- Foot of a hand-cranked scissor jack. It stands on hard ground and carries the two lower arms.
- Datum: the ground, and the middle of the jack.
- Arm pivots: 48 mm up, 17.5 mm either side of the middle. The arms' hubs are 58.1 mm wide over their walls, with teeth reaching 21.2 mm from each pivot. The base must keep the meshing teeth in line sideways.
- Each pivot is a rivet: an 11.3 mm body through the back wall, and a 9.3 mm tail that clamps the front wall.
- The folded crank crosses the front. Its underside is 66 mm up at 48 mm left of the middle, and rises to the right.
- Load: 12.75 kN down in all; up to 12 kN along each arm. The load may lean sideways.
- Damp storage for ten years. 200,000 a year, at low cost.

One pressing can be foot, pivot bracket and tooth guide at once, so the base is a U of 2.66 mm S355, blanked, formed and pierced in the press, then electrocoated.

At the waist its walls are 58.7 mm apart inside, 0.3 mm clear of the hubs on each side, which keeps the teeth in line. Beyond the waist they flare at 33° to a foot 98 mm wide and 160 mm long, because a foot as narrow as the waist would tip easily.

The walls are 63 mm high, under the crank, and fall to 22 mm at the ends, where no pivot needs them. A panel raised 3.5 mm stiffens the floor and leaves the border to stand on. Its sides slope and the floor bends have a 5.5 mm inside radius, so that the sheet forms without tearing.

The back holes are 11.5 mm and the front ones 9.5 mm. Half an arm's 12 kN on a 9.3 mm tail gives 6,000 / (9.3 x 2.66) = 243 MPa of bearing pressure, the highest at the pivots.

CAD program (CadQuery, mm):

```python
"""Base."""

from math import radians, tan
import cadquery as cq

THICK = 2.66  # 12 gauge
PLAY = 0.3
ARM, PIVOT_X, PIVOT_Z = 188, 17.5, 48
UPPER_W = 36
TAPER = 3
KINK = 17
BASE_L, BASE_W, BASE_H, BASE_BEND = 160, 98, 63, 5.5
WAIST_X, WAIST_R, FLARE, FLARE_R = 33, 20, 33, 30
CREST_X, CREST_R, TOE_H = 48, 5, 22
BOSS_SIDE, BOSS_END, BOSS_H, BOSS_R, EMBOSS_SLOPE = 16, 10, 3.5, 9, 35
RIVET_HOLE = 11.5
TAIL_HOLE = 9.5
KNEE_W = UPPER_W + 2 * (PLAY + THICK)
HUB_W = KNEE_W + 2 * (ARM - 2 * KINK) * tan(radians(TAPER))
WAIST_W = HUB_W + 2 * (PLAY + THICK)


def base_form(inset):
    """The room within the base's outer face (inset 0) or inner face (inset THICK), before its rim is trimmed."""
    flare_x, shift = WAIST_X + (BASE_W - WAIST_W) / 2 / tan(radians(FLARE)), inset * tan(radians(FLARE / 2))
    end, boss_end, boss_waist = BASE_L / 2 + BOSS_END, BASE_L / 2 - BOSS_END, WAIST_W / 2 - BOSS_SIDE
    boss_wing = boss_waist + (boss_end - WAIST_X) * tan(radians(FLARE))
    half = [(-boss_end, boss_wing), (-WAIST_X, boss_waist), (WAIST_X, boss_waist), (boss_end, boss_wing)]
    plan = [(end, BASE_W / 2 - inset), (flare_x + shift, BASE_W / 2 - inset), (WAIST_X + shift, WAIST_W / 2 - inset)]
    plan += [(-x, y) for x, y in plan[::-1]]
    form = (
        cq.Workplane("XY", origin=(0, 0, inset))
        .polyline(plan + [(x, -y) for x, y in plan[::-1]])
        .close()
        .extrude(BASE_H + THICK)
        .edges("|Z").edges(">>X[2] or <<X[2]").fillet(WAIST_R + inset)
        .edges("|Z").edges(">>X[1] or <<X[1]").fillet(FLARE_R - inset)
        .faces("<Z").edges("not |Y").fillet(BASE_BEND + THICK - inset)
    )

    # a raised panel stiffens the floor
    corners = [(x, -y) for x, y in half] + half[::-1]
    boss = cq.Wire.makePolygon([cq.Vector(x, y, inset) for x, y in corners], close=True)
    boss = boss.fillet2D(BOSS_R, boss.Vertices())
    if inset:
        boss = boss.offset2D(inset * tan(radians(EMBOSS_SLOPE / 2)))[0]
    panel = cq.Solid.extrudeLinear(cq.Face.makeFromWires(boss), cq.Vector(0, 0, BOSS_H), 90 - EMBOSS_SLOPE)
    form = form.cut(cq.Workplane(obj=panel))
    foot = form.faces("<Z").val().innerWires()
    form = form.newObject(foot).edges().fillet(2 * THICK - inset)
    return form.faces(">Z[1]").edges().fillet(THICK + inset)


def rivet_holes(z):
    """A pair of rivets passes through the back wall with its bodies, and through the front wall with its tails."""
    points = [(-PIVOT_X, z), (PIVOT_X, z)]
    bodies = cq.Workplane("XZ").pushPoints(points).circle(RIVET_HOLE / 2).extrude(-BASE_W)
    tails = cq.Workplane("XZ").pushPoints(points).circle(TAIL_HOLE / 2).extrude(BASE_W)
    return bodies.union(tails)


side = (
    cq.Workplane("XZ")
    .polyline([(-BASE_L / 2, 0), (BASE_L / 2, 0), (BASE_L / 2, TOE_H),
               (CREST_X, BASE_H), (-CREST_X, BASE_H), (-BASE_L / 2, TOE_H)])
    .close()
    .extrude(BASE_W, both=True)
    .edges("|Y").edges("not <Z").fillet(CREST_R)
)

result = base_form(0).cut(base_form(THICK)).intersect(side).cut(rivet_holes(PIVOT_Z))
```
